We need 5,000 a year of the housing that closes the rear of a servo motor and carries its brake, rear bearing and resolver; positions run rearward from its joint with the shell. The shell has a 76 mm bore and four M4 × 65 screws with 1.2 mm lock washers at ±35.5, ±22 mm, which reach 6.8 mm into the front end, 52 mm ahead; the brake, 68.9 mm across with a 40 mm bore, seats at 39 on three M3 screws on a 62 mm circle; a 32 × 10 mm bearing lies at 28 to 38 with a 1.5 mm spring washer behind it, loaded with 560 N; a 36.8 mm resolver with a 3 mm rim seats at 41.5, and a cap with a 71.5 mm pilot and a 76 mm disc closes the end at 49, on three M3 screws on a 63 mm circle. Power cores enter at the joint on the -x side, under a hood with two M2.5 screws at 4, ±10.5, an M3 earth screw stands 3.5 mm out of the shell's end at -21.5, 35, and a key for the mounting screws passes each corner, 36 mm from both centre planes.

This is a deep cup with seats at both ends, so it is die-cast in A380 and parted at the joint face. The skin leans 0.7° and the brake room 1.5°, and the seats are turned or milled afterwards.

The bearing's hub stands inside the brake's 40 mm bore. It is 38 mm outside, which leaves a 3 mm wall and shortens the motor by the bearing's length. Behind the spring washer a 2 mm lip parts the bearing seat from the resolver seat.

The brake is centred by 4 mm of 69 mm bore and sits on a seat raised 0.5 mm, so only that ring needs milling.

Four channels in the skin bring the M4 heads down to ears 5 mm thick. The corners are notched for the key. The resolver's rim stands 0.15 mm above its clamp face, so washers screwed down over that face nip it at any angle. A notch 11 mm wide and 6 mm deep in the mouth lets the cores in.

CAD program (FreeCAD, mm):

```python
"""Rear housing. Die-cast cup: it holds the brake and the floating bearing, and on its back the resolver.
z runs rearward from the joint face; the _AT figures count from the motor's flange face, 68 mm ahead of it."""

import math
import FreeCAD as App
import Part
from FreeCAD import Vector

BODY, NOTCH, NOTCH_R, RIDGE_R = 80, 13.5, 8, 5
SHELL_AT, SHELL_L = 16, 52
REAR_AT, REAR_L = SHELL_AT + SHELL_L, 49
EAR_T, CHANNEL_R = 5, 4
RELIEF_L, RELIEF_FROM = 5, 20
CAP_DISC_D = 76
TIE_X, TIE_Y, TIE_HOLE = 35.5, 22, 4.5
TIES = [(sx * TIE_X, sy * TIE_Y) for sx in (1, -1) for sy in (1, -1)]
OUTSIDE_DRAFT = 0.7
CORE_DRAFT = 3
RECESS_DRAFT = 5
CAST_R = 0.8
SLIP = 0.03
LEAD_IN = 0.5
BACK_D = 32
BACK_L = 10
BACK_BEARING_AT = 96
WAVE_GAP = 1.5
SPIGOT_L = 2.5
STATOR_D = 76
EARTH_X, EARTH_Y = NOTCH + RIDGE_R - BODY / 2, BODY / 2 - RIDGE_R  # the earth screw, in the end of a ridge of the shell
EARTH_ROOM_D = 7
EARTH_ROOM_L = 4.5
BRAKE_D = 69
BRAKE_SEAT_AT = 107
BRAKE_PCD = 62
RESOLVER_AT = 109.5
RESOLVER_D = 36.8
RESOLVER_RIM = 3
CLAMP_PCD = 43
CLAMP_START = 60
REAR_BORE, BORE_DRAFT, BRAKE_PILOT_L, BRAKE_PAD_D, BRAKE_PAD_H = 72.4, 1.5, 4, 54, 0.5
BRAKE_SEAT = BRAKE_SEAT_AT - REAR_AT
BACK_HUB_D, BACK_HUB_FROM, LIP_D = 38, BACK_BEARING_AT - REAR_AT - 1, 26
BACK_SEAT = BACK_BEARING_AT + BACK_L + WAVE_GAP - REAR_AT
RESOLVER_SEAT = RESOLVER_AT - REAR_AT
CLAMP_NIP = 0.15  # the resolver's rim stands so far proud, and the clamp washers bear on it
CLAMP_FACE, CLAMP_RING_D = RESOLVER_SEAT + RESOLVER_RIM - CLAMP_NIP, 53
RECESS_D, RECESS_FLOOR = 69.6, 43.8
CAP_PILOT_D = 71.6
CAP_PILOT_L = 1.5
CAP_PCD = 63
CAP_START = 90
CAP_BOSS_D = 8
WINDOW_W, WINDOW_L = 11, 6  # the leads' way in
RIDGE_ANGLE, RIDGE_POCKET_R, RIDGE_POCKET_W = 59, 38, 9
OUTLET_AT = 57
OUTLET_SCREW_X = 15
OUTLET_SCREW_Y = 10.5
M3_CLEAR = 3.4
Z_AXIS = (Vector(0, 0, 0), Vector(0, 0, 1))


def tan(degrees):
    return math.tan(math.radians(degrees))


def polar(radius, degrees):
    return radius * math.cos(math.radians(degrees)), radius * math.sin(math.radians(degrees))


def circle_of(pcd, count, start=0):
    return [polar(pcd / 2, start + k * 360 / count) for k in range(count)]


def outline(corners, z):
    """A closed wire at height z through square corners (x, y, radius)."""
    points = [Vector(x, y, z) for x, y, radius in corners]
    arcs = []
    for k, here in enumerate(points):
        radius = corners[k][2]
        back = (points[k - 1] - here).normalize()
        on = (points[(k + 1) % len(points)] - here).normalize()
        middle = here + (back + on) * (radius * (1 - math.sqrt(0.5)))
        arcs.append((here + back * radius, middle, here + on * radius))
    edges = []
    for arc, following in zip(arcs, arcs[1:] + arcs[:1]):
        edges.append(Part.Arc(*arc).toShape())
        edges.append(Part.LineSegment(arc[2], following[0]).toShape())
    return Part.Wire(edges)


def section(corners):
    """Half section of a round piece through corners (diameter, z); a third figure chamfers the corner."""
    points = [Vector(c[0] / 2, 0, c[1]) for c in corners]
    drawn = []
    for k, (corner, here) in enumerate(zip(corners, points)):
        if len(corner) == 2:
            drawn.append(here)
        else:
            for other in (points[k - 1], points[(k + 1) % len(points)]):
                drawn.append(here + (other - here).normalize() * corner[2])
    return Part.Face(Part.makePolygon(drawn + drawn[:1]))


def round_end(solid, radius):
    """Rounds the edges of the solid's upper end."""
    top = solid.BoundBox.ZMax
    return solid.makeFillet(radius, [e for e in solid.Edges if e.CenterOfMass.z > top - 0.1])


def four_times(quarter):
    return [(x * c - y * s, x * s + y * c, r) for c, s in ((1, 0), (0, 1), (-1, 0), (0, -1)) for x, y, r in quarter]


def body_corners(grow=0.0):
    """The 80 mm frame: a square with a rounded notch at each corner for the flange screws' key."""
    side, wall = BODY / 2 + grow, BODY / 2 - NOTCH + grow
    return four_times([(side, wall, RIDGE_R + grow), (wall, wall, NOTCH_R - grow), (wall, side, RIDGE_R + grow)])


def slot(radius, z):
    """Mouth or end of a ridge pocket that lies on the x axis"""
    inner, outer = RIDGE_POCKET_R - 4, RIDGE_POCKET_R
    return Part.Wire([
        Part.LineSegment(Vector(inner, -radius, z), Vector(outer, -radius, z)).toShape(),
        Part.Arc(Vector(outer, -radius, z), Vector(outer + radius, 0, z), Vector(outer, radius, z)).toShape(),
        Part.LineSegment(Vector(outer, radius, z), Vector(inner, radius, z)).toShape(),
        Part.Arc(Vector(inner, radius, z), Vector(inner - radius, 0, z), Vector(inner, -radius, z)).toShape(),
    ])


def ridge_pockets(mouth, depth):
    """They core out four of the frame's eight ridges from the inside, from the plane of a housing's mouth"""
    radius = RIDGE_POCKET_W / 2
    pocket = Part.makeLoft([slot(radius, mouth), slot(radius - depth * tan(BORE_DRAFT), mouth + depth)], True, True)
    pocket = round_end(pocket, CAST_R)
    return [pocket.rotated(*Z_AXIS, angle) for angle in (RIDGE_ANGLE, 180 - RIDGE_ANGLE, 180 + RIDGE_ANGLE, -RIDGE_ANGLE)]


def rear_pockets():
    """One of them is widened at its mouth for the earth screw"""
    depth = SPIGOT_L + EARTH_ROOM_L
    earth_room = Part.makeCone(EARTH_ROOM_D / 2, EARTH_ROOM_D / 2 - depth * tan(CORE_DRAFT), depth, Vector(EARTH_X, EARTH_Y, -SPIGOT_L))
    return ridge_pockets(-SPIGOT_L, SPIGOT_L + BRAKE_SEAT + BRAKE_PAD_H) + [round_end(earth_room, CAST_R)]


def channel_corners(x, y, radius):
    """A rounded square about the tie screw at x, y, open to the outside"""
    half = radius + CHANNEL_R
    x, y = x + math.copysign(CHANNEL_R, x), y + math.copysign(CHANNEL_R, y)
    return [(x + sx * half, y + sy * half, radius) for sx, sy in ((1, 1), (-1, 1), (-1, -1), (1, -1))]


def rear_outside(length):
    """The rear housing's skin from its joint face on: the frame, four channels for the tie screws, and at its rear end the relief of the whole -y side, down to the cap's disc."""
    frame = Part.makeLoft([outline(body_corners(), 0), outline(body_corners(-length * tan(OUTSIDE_DRAFT)), length)], True, True)
    radius = CHANNEL_R + (length - EAR_T) * tan(OUTSIDE_DRAFT)
    channels = [Part.makeLoft([outline(channel_corners(x, y, CHANNEL_R), EAR_T), outline(channel_corners(x, y, radius), length)], True, True)
                for x, y in TIES]
    sweep_angle = 2 * math.degrees(math.acos(RELIEF_FROM / (CAP_DISC_D / 2)))
    start = REAR_L - RELIEF_L
    relief = section([(CAP_DISC_D + 2 * RELIEF_L * tan(CORE_DRAFT), start), (2 * BODY, start), (2 * BODY, length), (CAP_DISC_D - 2 * (length - REAR_L) * tan(CORE_DRAFT), length)])
    relief = relief.revolve(*Z_AXIS, sweep_angle).rotated(*Z_AXIS, 270 - sweep_angle / 2)
    return frame.cut(channels).cut(relief)


def lead_window():
    """The leads' way in: a notch in the rear housing's mouth, under the outlet"""
    lean = (WINDOW_L + SPIGOT_L) * tan(CORE_DRAFT)
    middle = -BODY / 2 + 2
    wires = []
    for x, y, z in ((5, WINDOW_W / 2 + lean, -SPIGOT_L), (5 - lean, WINDOW_W / 2, WINDOW_L)):
        wires.append(Part.makePolygon([Vector(middle + sx * x, sy * y, z) for sx, sy in ((-1, -1), (1, -1), (1, 1), (-1, 1), (-1, -1))]))
    return Part.makeLoft(wires, True, True)


def rear_casting(stock=0.0):
    """The rear housing without its holes; stock is left on the faces that take the cap."""
    floor, pilot = BRAKE_SEAT + BRAKE_PAD_H, BRAKE_SEAT - BRAKE_PILOT_L
    cap_seat, end = REAR_L - CAP_PILOT_L + stock, REAR_L + stock
    spigot = section([(0, -SPIGOT_L), (STATOR_D - SLIP, -SPIGOT_L, LEAD_IN), (STATOR_D - SLIP, 0), (0, 0)]).revolve(*Z_AXIS, 360)
    casting = rear_outside(end).fuse(spigot).removeSplitter()
    # brake room, with a pilot and a raised seat for the brake, and the bearing hub
    brake_room = section([(0, -SPIGOT_L), (REAR_BORE, -SPIGOT_L), (REAR_BORE - (pilot - 1 + SPIGOT_L) * 2 * tan(BORE_DRAFT), pilot - 1), (BRAKE_D, pilot),
                          (BRAKE_D, BRAKE_SEAT), (BRAKE_PAD_D, BRAKE_SEAT), (BRAKE_PAD_D - 2 * BRAKE_PAD_H, floor),
                          (BACK_HUB_D + (floor - BACK_HUB_FROM) * 2 * tan(CORE_DRAFT / 2), floor, 0.8), (BACK_HUB_D, BACK_HUB_FROM),
                          (BACK_D + 2 * LEAD_IN, BACK_HUB_FROM), (BACK_D, BACK_HUB_FROM + LEAD_IN), (BACK_D, BACK_SEAT), (LIP_D, BACK_SEAT),
                          (LIP_D, RESOLVER_SEAT), (0, RESOLVER_SEAT)])
    casting = casting.cut(brake_room.revolve(*Z_AXIS, 360))
    # resolver seat, clamp face and the recess under the cap
    recess = section([(0, RESOLVER_SEAT), (RESOLVER_D + SLIP, RESOLVER_SEAT), (RESOLVER_D + SLIP, CLAMP_FACE - 0.3), (RESOLVER_D + SLIP + 0.6, CLAMP_FACE),
                      (CLAMP_RING_D, CLAMP_FACE), (CLAMP_RING_D + 2 * (CLAMP_FACE - RECESS_FLOOR), RECESS_FLOOR), (RECESS_D, RECESS_FLOOR, 0.8),
                      (RECESS_D + (cap_seat - RECESS_FLOOR) * 2 * tan(RECESS_DRAFT), cap_seat), (CAP_PILOT_D - 2 * stock, cap_seat), (CAP_PILOT_D - 1.5 * stock, end), (0, end)])
    casting = casting.cut(recess.revolve(*Z_AXIS, 360))
    height = cap_seat - RECESS_FLOOR + 0.5
    bosses = [Part.makeCone(CAP_BOSS_D / 2, CAP_BOSS_D / 2 - height * tan(RECESS_DRAFT), height, Vector(x, y, RECESS_FLOOR - 0.5))
              for x, y in circle_of(CAP_PCD + 1, 3, CAP_START)]
    casting = casting.multiFuse(bosses).removeSplitter()
    return casting.cut([lead_window(), *rear_pockets()])


holes = [Part.makeCylinder(TIE_HOLE / 2, EAR_T, Vector(x, y, 0)) for x, y in TIES]
for x, y in circle_of(BRAKE_PCD, 3):
    holes.append(Part.makeCylinder(M3_CLEAR / 2, REAR_L, Vector(x, y, BRAKE_SEAT - 0.5)))
for x, y in circle_of(CLAMP_PCD, 3, CLAMP_START) + circle_of(CAP_PCD, 3, CAP_START):  # M3
    holes.append(Part.makeCylinder(1.5, REAR_L, Vector(x, y, BRAKE_SEAT - 0.5)))
for y in (OUTLET_SCREW_Y, -OUTLET_SCREW_Y):  # M2.5, for the outlet
    holes.append(Part.makeCylinder(1.25, 8, Vector(-BODY / 2, y, OUTLET_AT + OUTLET_SCREW_X - REAR_AT), Vector(1, 0, 0)))

result = rear_casting().cut(holes).removeSplitter()
Part.show(result)
```
